Between strokes, brass strip has to be carried 2.5 mm above a die's face so that it can be fed forward; on the next stroke the stripper pushes it down flush. Twelve small sprung lifters do this in each die, 240 a year.

Measured down from the die face, each one has:
- a 4.5 mm bore, 8 mm deep, then a 6.8 mm bore open to below, from which it is fitted;
- a 6 mm spring underneath, pushing with 23 N raised and 32 N pressed down.

Some stand right under holes in the strip. There a pilot of 1.48 mm, or a sensing pin of 1.3 mm that reaches 8 mm below the die face, comes down through the strip on the lifter's axis. All twelve should be one part. The strip slides across the tops, oiled, at every feed.

A head under the step in the bore is the simplest stop: 6 mm across and 3 mm high, in the 6.8 mm bore. The height follows as 3 + 8 + 2.5 = 13.5 mm.

The pins come down on the lifter's own axis, and a solid lifter would block them. So a 1.6 mm hole runs right through, 0.06 mm a side over the pilot. Making every lifter hollow costs one drilling and keeps a single part.

The stem is 4.47 mm, which slides with 0.015 mm a side and keeps the hole under its pin. Its top edge has a 1 mm chamfer, so the strip's cut edges ride over it and do not catch.

It is turned from O1 rod, hardened to 56 HRC against the rubbing strip, and ground on the stem.

The model, in CadQuery:

```python
"""Lifter, standing on its head: z = 0 is the head's underside, 11 mm below the die face when raised."""

import cadquery as cq

PLAY = 0.03
LEAD_IN = 1
LIFT = 2.5
PILOT_CLEAR = 1.6
LIFTER_D, LIFTER_GUIDE, LIFTER_HEAD_D, LIFTER_HEAD_H = 4.5, 8, 6, 3
LIFTER_H = LIFTER_HEAD_H + LIFTER_GUIDE + LIFT

lifter = (
    cq.Workplane("XY")
    .circle(LIFTER_HEAD_D / 2)
    .extrude(LIFTER_HEAD_H)
    .faces(">Z")
    .workplane()
    .circle((LIFTER_D - PLAY) / 2)
    .extrude(LIFTER_H - LIFTER_HEAD_H)
    .faces(">Z")
    .edges()
    .chamfer(LEAD_IN)
    .faces(">Z")
    .workplane()
    .hole(PILOT_CLEAR)
)

result = lifter
```
